- Job: end piece of a pneumatic push rod. It pushes a lift plate up and, through a flange, pulls it down.
- Datum: the plate's flat underside, z = 0.
- The flange is screwed under the plate. Its recess is 24 mm across and 6.5 deep; below that a 17 mm hole runs on to z = -12.
- The rod comes from below with an M10 stud and a thin M10 lock nut.
- The piece must be able to shift 1 mm to every side and drop 2.5 mm, so that a misplaced cylinder bends nothing.
- A fitter sets the height by thread and needs to hold the piece with a spanner while locking it, with the flange in place.
- Load at 6 bar: 1.9 kN push, 1.75 kN pull. Indoors.
- 400 a year.

Push and pull take different faces, so this is a collar on a neck. The flat top pushes the plate. The 22 mm collar, 4 mm thick, hangs in the flange's recess with 1 mm of play all round and 2.5 mm below. The 15 mm neck has the same 1 mm in its hole.

When pulling, the collar bears on a ring from 17 to 21.4 mm across, inside its chamfer: 1,750 N / 133 mm² = 13 MPa.

The neck runs down to z = -17, which leaves 5 mm below the flange. Two flats, 13 mm apart, use exactly that length for the spanner. It must be a thin one, about 4 mm thick: an ordinary 13 mm spanner is about 6 mm thick and doesn't go in above the lock nut. Even if the whole pull crossed the flats, 88 mm² round the thread would see 20 MPa.

It is turned from free-cutting steel, with neck, collar and thread in one chucking, and zinc-plated.

The part in build123d (millimetres):

```python
"""Rod head. Screwed onto the push rod. Its face lifts the plate; its collar draws the plate down by the flange."""

import math
from build123d import *

LEAD_IN = 0.5
ROD_HEAD_D, ROD_HEAD_T, ROD_HEAD_L, ROD_NECK_D, ROD_NECK_FLATS, ROD_NECK_FLATS_L = 22, 4, 17, 15, 13, 5
UP = (Align.CENTER, Align.CENTER, Align.MIN)


def polar(radius, angle, about=(0, 0)):
    return about[0] + radius * math.cos(math.radians(angle)), about[1] + radius * math.sin(math.radians(angle))


def circle_of(count, diameter, start=0, about=(0, 0)):
    return [polar(diameter / 2, start + 360 * k / count, about) for k in range(count)]


def level(z, points):
    return [(x, y, z) for x, y in points]


def chamfered(corners):
    """The (radius, z) points of a turned wall, from its corners (diameter, z) or (diameter, z, chamfer); both ends run out into faces."""
    points = []
    for k, (d, z, *cut) in enumerate(corners[1:-1], 1):
        for other in (corners[k - 1], corners[k + 1]) if cut else ():
            dr, dz = (other[0] - d) / 2, other[1] - z
            points.append((d / 2 + cut[0] * dr / math.hypot(dr, dz), z + cut[0] * dz / math.hypot(dr, dz)))
        if not cut:
            points.append((d / 2, z))
    return points


def outside(*corners):
    return chamfered([(0, corners[0][1]), *corners, (0, corners[-1][1])])


ROD_HEAD_OUT = outside((ROD_HEAD_D, 0, LEAD_IN), (ROD_HEAD_D, -ROD_HEAD_T, 0.3), (ROD_NECK_D, -ROD_HEAD_T), (ROD_NECK_D, -ROD_HEAD_L, LEAD_IN))

with BuildPart() as head:
    with BuildSketch(Plane.XZ):
        Polygon((0, 0), *ROD_HEAD_OUT, (0, -ROD_HEAD_L), align=None)
    revolve(axis=Axis.Z)
    Hole(10 / 2)
    with Locations(level(-ROD_HEAD_L, circle_of(2, ROD_NECK_FLATS + ROD_NECK_D, 90))):  # spanner flats
        Box(ROD_NECK_D, ROD_NECK_D, ROD_NECK_FLATS_L, align=UP, mode=Mode.SUBTRACT)

result = head.part
```
